A crosscut fence needs a carrier for its flip-up length stop. The operator slides it along the fence and fixes it anywhere by hand. It must then hold 300 N along the fence.

Measure from the fence's sole and centreline. The fence is 76 mm wide, with its top at 70 mm. A T-slot runs along the top: opening 10.4 mm, lips from 66 to 70 mm, chamber 22 mm wide with its floor at 59 mm.

The stop flap turns on a shoulder screw along the fence, 23 mm toward the work and 109 mm up. The screw has 11 mm of M6 thread. When the flap is up, its tail rests against a 6 mm pin, 22 mm below that axis. Keep inside the fence's width.

Two per machine, 600 a year, in a dusty shop.

Every feature except the holes runs along the fence, so the carrier is a slice of an extruded 6061 profile, 56 mm long.

A neck of 10 mm and a foot of 21 x 6 mm slide in the slot. Between foot and body there are 4.6 mm for the 4 mm lips. A gap of 4.2 mm would be too little: the fence is extruded too, gap and lips can each be 0.2 mm out, and the carrier could then be 0.2 mm too tight and jam. So the body's underside is at 70.6 mm. The gap of 4.6 mm leaves 0.2 to 1 mm of play, which the knob takes up when it is tightened. The body rises to 100 mm, and to 122 mm only round the flap's axis.

It is fixed by an M6 knob screwed down through body and foot. The stud presses on the slot's floor and lifts the foot against the lips. With 1.2 Nm at the knob the force is about 1 kN. Friction of 0.2 at tip and foot then holds 400 N. The upper 22 mm of the hole are 6.6 mm wide, and the thread is below, down through neck and foot.

The flap's screw gets M6, 15 mm deep. The pin's hole is reamed 0.03 mm under size for a press fit.

CAD program (build123d, mm):

```python
"""Stop slider."""

from functools import cache
from build123d import *

PIN_GRIP = 0.03
PIN_HOLE = 6 - PIN_GRIP
FENCE_H = 70
SLIDER_L = 56
FLAP_PIVOT = (23, 109)
FLAP_PIN_R = 22
DOWN = (0, 0, -1)
RIGHT = (1, 0, 0)
FRONT = (0, -1, 0)
CUT = Mode.SUBTRACT
STANDING = (Align.CENTER, Align.CENTER, Align.MIN)


def on(way, x=0, y=0, z=0):
    """A place whose z axis points that way; if that is level, its y axis points up."""
    return Plane((x, y, z), x_dir=RIGHT if way[2] else (-way[1], way[0], 0), z_dir=way).location


def outline(points, mode=Mode.ADD):
    """Sketch: a polygon through (u, v) or (u, v, corner radius)."""
    with BuildSketch() as sketch:
        Polygon(*[p[:2] for p in points], align=None)
        for u, v, r in (p for p in points if len(p) == 3):
            fillet(sketch.vertices().sort_by_distance((u, v, 0))[0], r)
    add(sketch.sketch, mode=mode)


def frame(u0, u1, v0, v1, r=0, mode=Mode.ADD):
    """Sketch: a rectangle between its sides."""
    with Locations(((u0 + u1) / 2, (v0 + v1) / 2)):
        if r:
            RectangleRounded(u1 - u0, v1 - v0, r, mode=mode)
        else:
            Rectangle(u1 - u0, v1 - v0, mode=mode)


def boss(points, way, d, length, mode=Mode.ADD):
    with Locations(*[on(way, *p) for p in points]):
        Cylinder(d / 2, length, align=STANDING, mode=mode)


def drill(points, way, d, depth):
    boss(points, way, d, depth, CUT)


def blind(points, way, d, depth):
    """Feature: holes that end in the drill's point."""
    drill(points, way, d, depth)
    with Locations(*[on(way, *p) * Pos(0, 0, depth) for p in points]):
        Cone(d / 2, 0, 0.3 * d, align=STANDING, mode=CUT)


@cache
def make_stop_slider():
    """The origin is on the fence's sole, in the face that carries the flap.

    y is up and z runs along the fence, so DOWN drills along the fence and FRONT drills down into it.
    """
    u, v = FLAP_PIVOT
    with BuildPart() as p:
        with BuildSketch():
            outline([(-24, FENCE_H + 0.6), (36, FENCE_H + 0.6), (36, v + 13, 12), (10, v + 13, 12), (10, 100, 3), (-24, 100, 8)])  # 0.6 of play on the lips
            frame(-5, 5, FENCE_H - 5, FENCE_H + 1)
            frame(-10.5, 10.5, FENCE_H - 10, FENCE_H - 4)
        extrude(amount=-SLIDER_L)
        drill([FLAP_PIVOT], DOWN, 6, 15)
        blind([(u, v - FLAP_PIN_R)], DOWN, PIN_HOLE, 12)
        blind([(0, 100, -SLIDER_L / 2)], FRONT, 6.6, 22)
        drill([(0, 100, -SLIDER_L / 2)], FRONT, 6, 50)
    return p.part


result = make_stop_slider()
```
